Design the small plate that holds a drone's antenna socket between two uprights. The uprights are 2 mm thick, with inner faces 9.7 mm apart. Each has a slot 5.95 mm long and 2.05 mm wide, in line with the other, and ends 1.8 mm beyond its slot's rear end. Datum: the middle of the line that joins the slots' front ends.

The uprights are pushed on from both sides and must grip without glue. The socket is a 1/4-36 SMA, on the centre line behind the uprights, tightened with a socket spanner 11 mm across. The antenna stands square to the plate. People will catch it on nets, so tell me what side force the plate holds 60 mm up. It is a cheap part for dry halls; 2,000 a year.

Spanner room sets the length. The uprights end 7.8 mm from the datum, so the socket goes at 13.5 mm, which leaves 5.7 mm for a spanner of 5.5 mm radius.

The slots take 2 mm sheet. The price points to phenolic laminate, but a snag would break it, so the plate is routed from carbon-epoxy with 0/90 plies, one direction running fore and aft. A kit's thin plates come from one sheet, so I ask the uprights' designer to take carbon-epoxy too; the slots stay as they are. A neck 9.7 mm wide fills the gap between the uprights. On each side a tenon 6 mm wide fills the slot, 0.05 mm tight, with its inner corner relieved. Narrow wings, 2.5 mm wide, run on to 23 mm overall.

Round the 6.5 mm socket hole the plate swells to a 14 mm eye, blended into the neck. That leaves 3.75 mm on each side, with a section modulus of 7.5 x 2² / 6 = 5 mm³. In phenolic, at 100 MPa, it would take 500 N·mm, or about 8 N, fore and aft, at 60 mm. A 20 N snag would reach 240 MPa and break it, and a net can easily pull that hard. Carbon-epoxy costs more, but it fits the same slots, and at 600 MPa in bending the eye holds 600 x 5 / 60 = 50 N, fore and aft.

The tenons give sooner. Each passes half the lever to its slot, one half of its length bearing up and the other down, with 3 mm between their middles. Even if each half bears evenly, 50 N puts 1500 / 3 = 500 N on a root of 3 x 2 mm, which is 83 MPa of shear on average and 1.5 times that, 125 MPa, at mid-thickness, and the plies part at some 60 MPa. At 20 N the peak is 50 MPa.

Sideways the plate holds less, because the antenna then twists the 9.7 mm neck, and 0/90 plies are weak in twist: 20 N gives 1200 / (0.29 x 9.7 x 2²) = 107 MPa of shear, about all they stand. So the answer is about 20 N, with little to spare either way. Pull samples both ways, 60 mm up, before the batch; if they break below 20 N sideways, take a sheet with half its plies at 45 degrees, which gives up some of the 50 N.

The model, in FreeCAD:

```python
"""Antenna plate, of carbon-epoxy with 0/90 plies, one direction along y."""

import FreeCAD as App
import Part
from FreeCAD import Vector

PLATE_T = 2  # the thin plates of a kit come from one sheet, and the slots are cut to that sheet as measured
TAB_LEAD_IN = 0.3
CUTTER_R = 0.55  # the least inside radius, just over a 1 mm cutter's
RELIEF_SHIFT = 0.35  # of a corner relief's centre from both faces
REAR_GAP = 9.7
ANTENNA_SPAN = 23
TENON_W = 6  # in the uprights; it takes the antenna's lever
WING_W = 2.5
SMA_Y = 13.5  # clear of the uprights, for a socket spanner
SMA_HOLE = 6.5  # 1/4-36 SMA bulkhead socket
EYE_D = 14
EYE_BLEND = 1


def flipped(corners, x=1, y=1):
    """The mirror image of a run of corners, in reverse order; corners on the mirror line are left out."""
    return [(x * a, y * b, r) for a, b, r in reversed(corners) if (a if x < 0 else b) != 0]


def symmetric(half):
    return half + flipped(half, x=-1)


def contour(corners):
    points = [Vector(x, y, 0) for x, y, r in corners]
    solid = Part.Face(Part.makePolygon(points + points[:1])).extrude(Vector(0, 0, PLATE_T))
    for x, y, r in corners:
        middle = Vector(x, y, PLATE_T / 2)
        solid = solid.makeFillet(r, [e for e in solid.Edges if e.CenterOfMass.distanceToPoint(middle) < 1e-3])
    return solid


def pair(place):
    return [(-place[0], place[1]), place]


tenon_end = REAR_GAP / 2 + PLATE_T
wing = [(ANTENNA_SPAN / 2, 0, TAB_LEAD_IN), (ANTENNA_SPAN / 2, WING_W, TAB_LEAD_IN), (tenon_end, WING_W, CUTTER_R), (tenon_end, TENON_W, TAB_LEAD_IN)]

plate = Part.makeBox(REAR_GAP, SMA_Y, PLATE_T, Vector(-REAR_GAP / 2, 0, 0))
plate = plate.fuse(Part.makeCylinder(EYE_D / 2, PLATE_T, Vector(0, SMA_Y, 0))).removeSplitter()
neck = [
    e for e in plate.Edges
    if abs(e.BoundBox.ZLength - PLATE_T) < 1e-3
    and abs(abs(e.CenterOfMass.x) - REAR_GAP / 2) < 1e-3
    and TENON_W < e.CenterOfMass.y < SMA_Y
]
plate = plate.makeFillet(EYE_BLEND, neck)
plate = plate.fuse(contour(symmetric(wing))).removeSplitter()
for x, y in pair((REAR_GAP / 2 + RELIEF_SHIFT, TENON_W + RELIEF_SHIFT)):
    plate = plate.cut(Part.makeCylinder(CUTTER_R, PLATE_T + 2, Vector(x, y, -1)))
plate = plate.cut(Part.makeCylinder(SMA_HOLE / 2, PLATE_T + 2, Vector(0, SMA_Y, -1)))

result = plate
Part.show(result)
```
